Close the rear of a joint motor, hold its rear bearing and carry its brake, in as little length as you can. The datum is the motor body's rear face, rearward positive.

The body has a 70 mm bore and is 82 mm outside. Angles run anticlockwise as seen from behind. On a 76 mm circle it has six M3 threads, at 0, 25, 155, 180, 205 and 335 degrees, and a 3 mm dowel at 60 degrees, which stands out. Two of the screws, at 0 and 180 degrees, hold your part alone; the other four also hold an electronics carrier, a cup that seats at 1.5 mm and fits round a 70 mm diameter.

The bearing is 30×37×4 and lies from −5 to −1 mm. A wave spring, 1 mm high when fitted, pushes it forward, so it must be free to slide. Winding ends reach back to −4 mm between radius 26 and 33.

The brake is 66 mm across, seats at 1.5 mm and has three M3 screws on a 57 mm circle, at 30, 150 and 270 degrees. It holds 2 N m and must run true to the shaft. 1,500 a year.

Short length means that each feature does two jobs. The plate is 4.5 mm thick: 3 mm sits inside the motor's bore as a pilot, 0.01 mm under 70 mm, and 1.5 mm lies on its rear face as a flange. The brake's threads use the full 4.5 mm. They carry only 2 / (3 × 0.0285) = 23 N each.

The bearing's seat is 5 mm deep, for the bearing and its spring, and ends in a lip that the spring pushes against. Its boss is 43 mm across and reaches forward inside the windings, while the plate stays 1 mm behind them.

At the back a rim stands 2.5 mm high. The brake is centred inside it and the carrier fits round it, so both follow the motor's axis. The seven holes on the 76 mm circle are 3.4 mm clearance holes, the dowel's too, because the pilot alone does the centring. All of this is round work, turned from 6061 tube and then drilled.

The model, in CadQuery:

```python
"""Large end shield. z points rearward, and the motor body's rear face lies at z = 111.5."""

import math
import cadquery as cq

LOCATE = 0.01  # off the diameter of each fit (H6/h5) that centres the gear, the rotor, an encoder or the tool flange
LEAD = 0.5  # lead-in chamfer
EDGE = 0.3  # broken edge
CLEAR = {3: 3.4, 4: 4.5, 5: 5.5, 6: 6.6, 8: 9}

MOTOR_PILOT = 3  # of the end shield in the motor case
LIP = 1.5
SHIELD_RIM = 2.5  # centres the brake within it and the carrier round it
WAVE_SPRING = 1
CARRIER_SCREWS, SHIELD_SCREWS, CARRIER_DOWEL = (25, 155, 205, 335), (0, 180), 60  # degrees, in the motor case's wall

motor_d = 82
bearing_bore, bearing_d, bearing_width = 30, 37, 4  # rear bearing
stator_d = 70
brake_d = 66
brake_screw_d, brake_screws, brake_circle, brake_first = 3, 3, 57, 30

shield_z = 111.5
brake_z = shield_z + LIP
rear_z = brake_z - LIP - WAVE_SPRING - bearing_width
wall_r = (motor_d + stator_d) / 4


def polar(r, angle):
    return r * math.cos(math.radians(angle)), r * math.sin(math.radians(angle))


r, pilot, seat, brake = motor_d / 2, (stator_d - LOCATE) / 2, bearing_d / 2, brake_d / 2
lip = (bearing_bore + bearing_d) / 4  # the radius at which the ball bearing's rings part
start, rim = shield_z - MOTOR_PILOT, brake_z + SHIELD_RIM

# The points of a half section, (r, z)
section = [
    (seat, rear_z + EDGE), (seat + EDGE, rear_z),
    (seat + 3 - EDGE, rear_z), (seat + 3, rear_z + EDGE),
    (seat + 3, start),
    (pilot - EDGE, start), (pilot, start + EDGE),
    (pilot, shield_z),
    (r - EDGE, shield_z), (r, shield_z + EDGE),
    (r, brake_z - EDGE), (r - EDGE, brake_z),
    (pilot, brake_z),
    (pilot, rim - EDGE), (pilot - EDGE, rim),
    (brake + LEAD, rim), (brake, rim - LEAD),
    (brake, brake_z),
    (lip + EDGE, brake_z), (lip, brake_z - EDGE),
    (lip, brake_z - LIP),
    (seat, brake_z - LIP),
]

result = (
    cq.Workplane("XZ")
    .polyline(section)
    .close()
    .revolve(360, (0, 0, 0), (0, 1, 0))
    # brake screws
    .copyWorkplane(cq.Workplane("XY", origin=(0, 0, brake_z)))
    .polarArray(brake_circle / 2, brake_first, 360, brake_screws)
    .hole(brake_screw_d)
    # screws and dowel
    .copyWorkplane(cq.Workplane("XY", origin=(0, 0, brake_z)))
    .pushPoints([polar(wall_r, angle) for angle in (*CARRIER_SCREWS, *SHIELD_SCREWS, CARRIER_DOWEL)])
    .hole(CLEAR[3])
)
```
